The stator core of a small servo motor is a 57 mm stack of identical sheets, and the stack is also the motor's outer housing. Design the sheet.

- Rotor: eight poles, 78.8 mm across, 0.62 mWb a pole, 200 Hz at full speed.
- Winding: twelve coils, each with two sides 45° apart and one side to a slot. A side is 42 turns of two 0.71 mm wires, plus insulation, fed in from the bore.
- Brackets at both ends: regular octagons, 129 mm across flats, one flat at 0°.
- Four M5 tie bolts pass at 64 mm radius, at 67.5° and every 90° on.
- Two 5 mm spring pins at each end, at 64 mm radius, at 112.5° and 292.5°, centre the brackets on the bore.
- The outside meets coolant splash and is painted.
- 30,000 stacks a year.

Millions of identical sheets call for a progressive die. I take 0.5 mm M400-50A, which makes 114 sheets a stack, or 3.42 million a year.

The 80 mm bore leaves a 0.6 mm gap to the rotor. One coil side to a slot gives 24 slots. Their sides run parallel to 4.6 mm teeth, so each tooth carries its flux at one width. A slot has about 84 mm² and the copper is 84 x 0.396 = 33 mm², which leaves room for insulation and loose packing. The 2 mm mouth lets the wires in one by one.

Behind the slots 12 mm of yoke remains at the flats, far more than the flux needs; it serves as housing wall. The 5.5 mm bolt holes sit in the corners, each behind a tooth. The pin holes are pierced in the same station as the bore, because they decide how well the rotor is centred.

CAD program (FreeCAD, mm):

```python
"""Stator lamination."""

from math import cos, radians, sin, sqrt, tan

import FreeCAD as App
import Part
from FreeCAD import Vector

TIE_R = 64
TIE_ANGLE = 67.5
TIE_HOLE_D = 5.5
PIN_D = 5
PIN_ANGLES = (112.5, 292.5)
SHEET = 0.5
STACK_AF, STACK_CORNER_R, BORE_D = 129, 69.1, 80
SLOTS, TOOTH_W, SLOT_MOUTH, SLOT_TIP, SLOT_IN, SLOT_OUT, SLOT_R = 24, 4.6, 2, 40.8, 41.7, 52.5, 1.5
SLOT_PITCH = 360 / SLOTS


def polar(r, angle):
    return r * cos(radians(angle)), r * sin(radians(angle))


def turned(u, v, angle):
    c, s = polar(1, angle)
    return u * c - v * s, u * s + v * c


def ring_of(r, start, count=4):
    return [polar(r, start + 360 * k / count) for k in range(count)]


def mirrored(half):
    """A symmetric outline from its upper half."""
    return [*((p[0], -p[1], *p[2:]) for p in half if p[1]), *reversed(half)]


def outline(corners):
    """A face through corners (u, v) or (u, v, radius)."""
    points = [Vector(c[0], c[1], 0) for c in corners]
    bends = []
    for i, corner in enumerate(corners):
        p = points[i]
        if len(corner) == 2:
            bends.append([p])
            continue
        radius = corner[2]
        a = (points[i - 1] - p).normalize()
        b = (points[(i + 1) % len(points)] - p).normalize()
        half = a.getAngle(b) / 2
        setback = radius / tan(half)
        middle = (a + b).normalize() * (radius / sin(half) - radius)
        bends.append([p + a * setback, p + middle, p + b * setback])
    edges = []
    for i, bend in enumerate(bends):
        edges.append(Part.LineSegment(bends[i - 1][-1], bend[0]).toShape())
        if len(bend) == 3:
            edges.append(Part.Arc(*bend).toShape())
    return Part.Face(Part.Wire(edges))


def slot_side(u, inset=0):
    """Half the width of a slot at radius u, between parallel teeth."""
    return u * tan(radians(SLOT_PITCH / 2)) - (TOOTH_W / 2 + inset) / cos(radians(SLOT_PITCH / 2))


SLOT = mirrored([(BORE_D / 2 - 1, SLOT_MOUTH / 2), (SLOT_TIP, SLOT_MOUTH / 2), (SLOT_IN, slot_side(SLOT_IN), 0.3), (SLOT_OUT, slot_side(SLOT_OUT), SLOT_R)])
STACK_CORNER = sqrt(STACK_CORNER_R**2 - (STACK_AF / 2) ** 2)
STACK_OUTLINE = [(*turned(STACK_AF / 2, side * STACK_CORNER, 45 * k), 1) for k in range(8) for side in (-1, 1)]
STACK_PINS = [polar(TIE_R, a) for a in PIN_ANGLES]

lamination = outline(STACK_OUTLINE).extrude(Vector(0, 0, SHEET))
lamination = lamination.cut(Part.makeCylinder(BORE_D / 2, SHEET))

slot = outline(SLOT).extrude(Vector(0, 0, SHEET))
cuts = [slot.rotated(Vector(0, 0, 0), Vector(0, 0, 1), SLOT_PITCH * k) for k in range(SLOTS)]
cuts += [Part.makeCylinder(TIE_HOLE_D / 2, SHEET, Vector(x, y, 0)) for x, y in ring_of(TIE_R, TIE_ANGLE)]
cuts += [Part.makeCylinder(PIN_D / 2, SHEET, Vector(x, y, 0)) for x, y in STACK_PINS]
lamination = lamination.cut(cuts)

result = lamination
Part.show(result)
```
